- A pair of lugs on a mower's deck holds the cross pin by which a dead machine is winched up a bank.
- Datum: the lug's front foot on the deck; x rearward, z up.
- Pin: 12 mm round bar at x 41, z 45, through both lugs.
- A plate 5 mm thick and 35 high joins the lugs at x 19 to 24.
- A battery tray lies 71 mm above the deck.
- Pull: 1 kN forward on the pin, half to each lug, up to 30 degrees to either side.
- Hands and rope reach in here, often in the wet.
- 600 a year. The shop's deburring drum takes pieces up to 300 mm.

Straight ahead, 500 N at 45 mm high barely loads a plate on edge. The sideways part decides: 250 N × 45 mm on a foot 64 mm long and 5 thick gives 42 MPa, even without help from the joining plate. So 5 mm S235 is enough, laser cut and welded down.

The foot is the longest edge, because the weld is there. The sides lean in by 9 mm to the top, which ends at 62 mm, 9 under the tray.

The 12.3 mm hole lets the bar slide in before welding. It sits toward the rear, so a forward pull bears on 28 mm of steel, and at least 10 mm remains all round.

The top corners have a radius of 12, and the lug is tumbled, so that neither rope nor hand meets a sharp edge.

The part in FreeCAD (millimetres):

```python
"""Tow lug, drawn lying flat from its front foot: X runs rearward, Y is up (the brief's z) and Z is the thickness.
TOW_PIN_Y and TOW_PIN_Z are the pin's x and z in the brief."""

import FreeCAD as App
import Part
from FreeCAD import Vector

TOW_T = 5
TOW_L = 64
TOW_H = 62
TOW_RAKE = 9
TOW_R, TOW_PIN_D, TOW_PIN_Y = 12, 12, 41
TOW_PIN_Z = 45

side = Part.Face(Part.makePolygon([
    Vector(0, 0, 0),
    Vector(TOW_L, 0, 0),
    Vector(TOW_L - TOW_RAKE, TOW_H, 0),
    Vector(TOW_RAKE, TOW_H, 0),
    Vector(0, 0, 0),
]))
lug = side.extrude(Vector(0, 0, TOW_T))

# the two top corners, through the thickness
corners = [e for e in lug.Edges
           if abs(e.CenterOfMass.y - TOW_H) < 1e-4 and abs(e.CenterOfMass.z - TOW_T / 2) < 1e-4]
lug = lug.makeFillet(TOW_R, corners)

pin_hole = Part.makeCylinder(TOW_PIN_D / 2 + 0.15, TOW_T + 2, Vector(TOW_PIN_Y, TOW_PIN_Z, -1))
lug = lug.cut(pin_hole)

result = lug
Part.show(result)
```
